The axle housing of a tracked machine lies in a saddle on the frame. A cap holds it down and must come off for service from above.

From the axle's centre:
- The housing is round, 86 mm in diameter.
- The saddle is 20 mm thick and 144 mm long. Its top face is 22 mm below centre, with M10 threads 58 mm to the front and rear.
- The housing pushes up with 4 kN and forward with 7 kN at worst, when the tiller jams during lifting.
- The cap must bear on the housing and not on the saddle, whatever the casting's tolerance.
- Mud, and hand tools only.
- We build 400 a year.

A flat arch cut from 20 mm S355 plate matches the saddle's thickness. The laser cuts the outline, then the seat is milled and the two bolt holes are drilled down through the feet.

The feet end 20 mm below centre, just under 2 mm above the saddle, so the bolts always pull the cap onto the housing. Below the half-round seat the sides run straight down. The cap can therefore drop on from above. The seat is milled to 86.3 mm: at 86 mm, like the housing, an oversize or painted casting would jam between the sides.

Even if all of the forward push reached the two M10 bolts, it would shear them at only 7,000 / (2 × 58) = 60 MPa. But their 11 mm holes let the cap slip 0.5 mm, so the saddle's edge meets the push first. The housing tries to climb that edge, which adds 7 × 22 / 37 = 4.2 kN to the lift and makes it 8.2 kN.

A crown 15 mm thick in S235 would be too weak for that. Taken as a straight beam between the bolts, it would see 8,200 × 116 / 4 / 750 = 317 MPa, and S235 of this thickness yields at 225 MPa.

The feet stop 22 mm above centre, which gives the bolts a flat seat beside the arch. But the arch stands only 10 mm from each bolt's axis there, and a 16 mm socket needs about 12 mm. Each bolt is therefore an M10 × 80 with a sleeve under its head, 20 mm long and 16 mm across. Up there the arch is 13 mm from the bolt's axis, and the socket of a torque wrench fits.

Tightening is harder still on the crown. The feet never meet the saddle, so the crown carries the bolts' whole pull: at a usual 45 N m that is about 45 kN, or 1,740 MPa in a 15 mm crown by the same sum.

So the plate is S355 and the crown just under 20 mm thick, with its top 63 mm above centre. Tighten the bolts to 10 N m only, with threadlocker. That torque is stamped on the cap, because 45 N m would bend this crown too. At 10 N m the bolts pull with about 5 kN each, together more than the lift. That gives 10,000 × 116 / 4 / 1,313 = 221 MPa in the crown and about 255 MPa where the arch meets the feet, against a yield of 345 MPa.

The model, in build123d:

```python
"""Saddle cap, drawn flat: from the axle's centre, x runs to the rear, y up and z along the axle."""

from build123d import *

SIDES = (1, -1)  # rear, front
CLEAR = {3: 3.4, 4: 4.5, 5: 5.5, 6: 6.6, 8: 9, 10: 11, 12: 13.5, 16: 17.5}  # clearance holes
SADDLE_T, SADDLE_HALF, SADDLE_TOP, SADDLE_BOLT, CAP_TOP = 20, 72, -22, 58, 22  # SADDLE_TOP and CAP_TOP are heights from the axle
AXLE_SEAT = 86
BASE = (Align.CENTER, Align.CENTER, Align.MIN)


def outline(points, plane=Plane.XY):
    """A closed outline through (u, v) or (u, v, corner radius)."""
    with BuildSketch() as flat:
        corners = [p[:2] for p in points]
        turning = sum(a[0] * b[1] - a[1] * b[0] for a, b in zip(corners, corners[1:] + corners[:1]))
        Polygon(*(corners if turning > 0 else corners[::-1]), align=None)
        for p in points:
            if p[2:] and p[2]:
                fillet(flat.vertices().sort_by_distance((p[0], p[1], 0))[0], p[2])
    return plane * flat.sketch


def level(z):
    return Plane.XY.offset(z)


def bar(d, z0, z1, at=((0, 0),), plane=Plane.XY, mode=Mode.ADD):
    """Round bosses from z0 to z1 above the plane."""
    with Locations(*[plane.location * Pos(*p, min(z0, z1)) for p in at]):
        Cylinder(d / 2, abs(z1 - z0), align=BASE, mode=mode)


def drill(d, at=((0, 0),), z0=-1000, z1=1000, plane=Plane.XY):
    bar(d, z0, z1, at, plane, Mode.SUBTRACT)


def block(x, y, z, mode=Mode.ADD, radius=0):
    """A block between two values on each axis, its upright edges rounded."""
    corners = [(x[0], y[0], radius), (x[1], y[0], radius), (x[1], y[1], radius), (x[0], y[1], radius)]
    extrude(outline(corners, level(z[0])), z[1] - z[0], dir=(0, 0, 1), mode=mode)


low, r = SADDLE_TOP + 2, (AXLE_SEAT + 0.3) / 2  # room for an oversize or painted casting
with BuildPart() as cap:  # S355; its bolts take 10 N m only, as the feet hang clear of the saddle
    extrude(outline([(-SADDLE_HALF, low), (SADDLE_HALF, low), (SADDLE_HALF, CAP_TOP, 3), (48, CAP_TOP), (42, 63, 30), (-42, 63, 30), (-48, CAP_TOP), (-SADDLE_HALF, CAP_TOP, 3)]), SADDLE_T)
    drill(2 * r)
    block((-r, r), (low, 0), (0, SADDLE_T), Mode.SUBTRACT)
    drill(CLEAR[10], [(s * SADDLE_BOLT, SADDLE_T / 2) for s in SIDES], plane=Plane.XZ)

result = cap.part
```
